- First gear of a solar toy car. It sits on the motor's plain, ground 2 mm shaft and is pushed on by hand after the motor is mounted.
- Datum: inner face of the motor's plate. The shaft ends 4.5 mm from it, in a 0.3 mm chamfer. The opposite plate is at 10 mm.
- Mate: 46 teeth, module 0.5, 20 degrees, profile shift -0.3, at 15.55 mm centres. Ratio 2.88:1.
- The mate's teeth lie from 2.5 to 4.0 mm, and can drift 0.6 mm toward the datum and 0.3 mm away.
- Two screw heads stand on the plate, their nearest edges 6.5 mm from the shaft axis.
- 0.4 mN·m at stall and about 1,100 rpm, unlubricated, up to 60 °C.
- 10,000 a year.

A ratio of 2.88 to 46 teeth means 16 teeth. A shift of +0.3 balances the mate's -0.3, so 15.55 mm leaves 0.05 mm of play over the nominal centres. Moulded acetal runs dry and suits teeth this small.

The child needs a depth stop, so the bore is blind. A 0.8 mm floor meets the shaft's end and puts the teeth from 1.8 to 5.3 mm. That 3.5 mm face covers the mate through all its drift, from 1.9 to 4.3 mm. A 4.5 mm hub lengthens the bore toward the motor and stops 0.3 mm short of the plate.

The torque is tiny, so only the last 1.5 mm of the bore is tight, at 1.94 mm, and 1.2 mm of that grips behind the shaft's chamfer. The rest of the bore is a 2.1 mm guide that starts the gear straight. The teeth are 9.3 mm over the tips, well inside the screw heads.

The model, in build123d:

```python
"""Motor pinion. z = 0 is the teeth's end toward the motor, 1.8 mm from the plate's inner face; z points away from the plate."""

import math
from build123d import *

PINION_BORE = 1.94  # in acetal on the motor's ground shaft
GUIDE_BORE = 2.1  # leads the shaft up to the land
LAND = 1.5
LEAD_IN = 0.3  # at the bore's mouth, and where the guide narrows to the land
MODULE = 0.5
PRESSURE_ANGLE = 20
MOTOR_TEETH = 16
SHIFT = 0.3  # plus on the pinions, minus on the wheels
TOOTH_THINNING, ROOT_ROUND = 0.05, 0.12
GEAR_HUB_D = 4.5
GEAR_FILLET = 0.3
PINION_FACE, PINION_HUB = 3.5, 1.5
PINION_FLOOR = 0.8  # closes the bore and stops on the motor shaft's end
DOWN = (Align.CENTER, Align.CENTER, Align.MAX)


def polar(radius, degrees):
    return radius * math.cos(math.radians(degrees)), radius * math.sin(math.radians(degrees))


def root_radius(teeth, shift):
    return MODULE * (teeth / 2 + shift - 1.25)


def tip_radius(teeth, shift):
    return MODULE * (teeth / 2 + shift + 1)


def gear_outline(teeth, shift):
    """Involute spur teeth, the first one on +x."""
    angle = math.radians(PRESSURE_ANGLE)
    pitch, root, tip = MODULE * teeth / 2, root_radius(teeth, shift), tip_radius(teeth, shift)
    base = pitch * math.cos(angle)
    thickness = MODULE * (math.pi / 2 + 2 * shift * math.tan(angle)) - TOOTH_THINNING
    start = max(base, root + ROOT_ROUND)

    def half_tooth(radius):
        roll = math.acos(min(base / radius, 1))
        return math.degrees(thickness / (2 * pitch) + math.tan(angle) - angle - math.tan(roll) + roll)

    radii = [start + (tip - start) * share for share in (0, 0.15, 0.4, 0.7, 1)]
    step, foot, land = 360 / teeth, half_tooth(start), half_tooth(tip)
    with BuildSketch() as outline:
        with BuildLine():
            for middle in (step * k for k in range(teeth)):
                for side in (-1, 1):
                    Spline([polar(r, middle + side * half_tooth(r)) for r in radii])
                    if base > root + ROOT_ROUND:
                        Line(polar(root + ROOT_ROUND, middle + side * foot), polar(start, middle + side * foot))
                RadiusArc(polar(tip, middle - land), polar(tip, middle + land), -tip)
                ThreePointArc(polar(root + ROOT_ROUND, middle + foot), polar(root, middle + step / 2), polar(root + ROOT_ROUND, middle + step - foot))
        make_face()
    return outline.sketch


def bore_cutter(diameter, mouth, depth):
    """A bore with its lead-in, from z = mouth over depth (negative: downward)."""
    r, way = diameter / 2, math.copysign(1, depth)
    with BuildPart() as bore:
        with BuildSketch(Plane.XZ):
            Polygon((0, mouth), (r + LEAD_IN, mouth), (r, mouth + way * LEAD_IN), (r, mouth + depth), (0, mouth + depth), align=None)
        revolve(axis=Axis.Z)
    return bore.part


def hub_bore(diameter, mouth, depth, land):
    """A guide bore from z = mouth, which narrows to the press diameter for the last of its depth."""
    way = math.copysign(1, depth)
    with BuildPart() as bore:
        add(bore_cutter(GUIDE_BORE, mouth, depth - way * (land + LEAD_IN)))
        with BuildSketch(Plane.XZ):
            end, r = mouth + depth, diameter / 2
            step = end - way * (land + LEAD_IN)
            Polygon((0, step), (GUIDE_BORE / 2, step), (r, end - way * land), (r, end), (0, end), align=None)
        revolve(axis=Axis.Z)
    return bore.part


teeth = gear_outline(MOTOR_TEETH, SHIFT)
with BuildPart() as pinion:
    extrude(teeth, amount=PINION_FACE)
    Cylinder(GEAR_HUB_D / 2, PINION_HUB, align=DOWN)
    fillet(pinion.edges().filter_by(GeomType.CIRCLE).sort_by_distance((0, 0, 0))[0], GEAR_FILLET)
    add(hub_bore(PINION_BORE, -PINION_HUB, PINION_HUB + PINION_FACE - PINION_FLOOR, LAND), mode=Mode.SUBTRACT)

result = pinion.part
```
